A palletizing arm keeps its gripper level with links that run parallel to its arms. This one joins a pivot on the turret to a pivot on a triangle at the elbow, 560 mm apart; both pins are 20 mm thick and clamp the link under 28 mm heads. The turret's pin lies 200 mm from the shoulder axis, 161.5° up and round from straight ahead. The link turns with the lower arm from 10° to 122° above straight ahead. In the same plane stands the shoulder housing, 96 mm in radius about the shoulder axis with a brow that reaches 109 mm. The link carries up to about 2 kN either way when the drives stop hard. Build 100 a year, with no money for special tooling.

With the arm at 10°, a straight link would pass the shoulder axis at 200 x sin 151.5° = 95 mm and run into the housing. So the middle of the link steps out by 70 mm, and its inner edge then passes at about 149 mm.

The step lies in the plane of the plate. A laser cuts it as easily as a straight bar, so nothing is bent and no tool is needed. I use 15.88 mm S235 plate.

The offset turns pull into bending: 2,000 N x 70 mm = 140 N m. On a section 33 mm wide that gives 49 MPa, and 52 MPa with the pull itself, far below the steel's yield.

The eyes widen to 50 mm round the 20 mm bores, which also gives the pin heads a full seat. Both are bored in one set-up, because their distance decides whether the gripper stays level. Edges get a 0.5 mm chamfer for hands.

The part in CadQuery (millimetres):

```python
"""Bent link.

The origin is on the turret's pin, not on the shoulder axis. X runs to the triangle's pin, Y away from the shoulder, and the pin heads
bear on the face at Z = 0.
"""

import math

import cadquery as cq

LOWER_ARM = 560
LEAD_IN = 0.5
EDGE_BREAK = 0.5  # on the cut rims of pieces too large to tumble
EYE = 15.88
PIVOT_BEARING = (20, 37, 9)
BENT_WIDTH, BENT_OFFSET, BENT_KNEE, BENT_EYE_R, BENT_EYES = 33, 70, 118, 25, [(0, 0), (LOWER_ARM, 0)]


def bent_link_blank():
    half = BENT_WIDTH / 2
    slope = math.atan2(BENT_OFFSET, BENT_KNEE)
    dx, dy = half * math.sin(slope), half * math.cos(slope)
    miter = half * math.tan(slope / 2)

    band = (
        cq.Workplane("XY")
        .polyline([
            (dx, -dy),
            (BENT_KNEE + miter, BENT_OFFSET - half),
            (LOWER_ARM - BENT_KNEE - miter, BENT_OFFSET - half),
            (LOWER_ARM - dx, -dy),
            (LOWER_ARM + dx, dy),
            (LOWER_ARM - BENT_KNEE + miter, BENT_OFFSET + half),
            (BENT_KNEE - miter, BENT_OFFSET + half),
            (-dx, dy),
        ])
        .close()
        .extrude(EYE)
    )
    # the knees: inner corners, then outer corners
    band = band.edges("|Z").edges(">>Y[-2]").fillet(8)
    band = band.edges("|Z").edges(">Y").fillet(BENT_WIDTH + 8)

    eyes = cq.Workplane("XY").pushPoints(BENT_EYES).circle(BENT_EYE_R).extrude(EYE)
    return (
        band.union(eyes)
        .edges("|Z")
        .filter(lambda e: 0 < e.Center().x < LOWER_ARM and e.Center().y < BENT_EYE_R + 1)
        .fillet(10)
    )


def make_bent_link():
    link = bent_link_blank().faces("|Z").edges().chamfer(EDGE_BREAK)

    # Fitting bores with a lead-in at both ends
    r = PIVOT_BEARING[0] / 2
    bore = (
        cq.Workplane("XZ")
        .polyline([(0, 0), (r + LEAD_IN, 0), (r, LEAD_IN), (r, EYE - LEAD_IN), (r + LEAD_IN, EYE), (0, EYE)])
        .close()
        .revolve(360, (0, 0), (0, 1))
    )
    for x, y in BENT_EYES:
        link = link.cut(bore.translate((x, y, 0)))
    return link


result = make_bent_link()
```
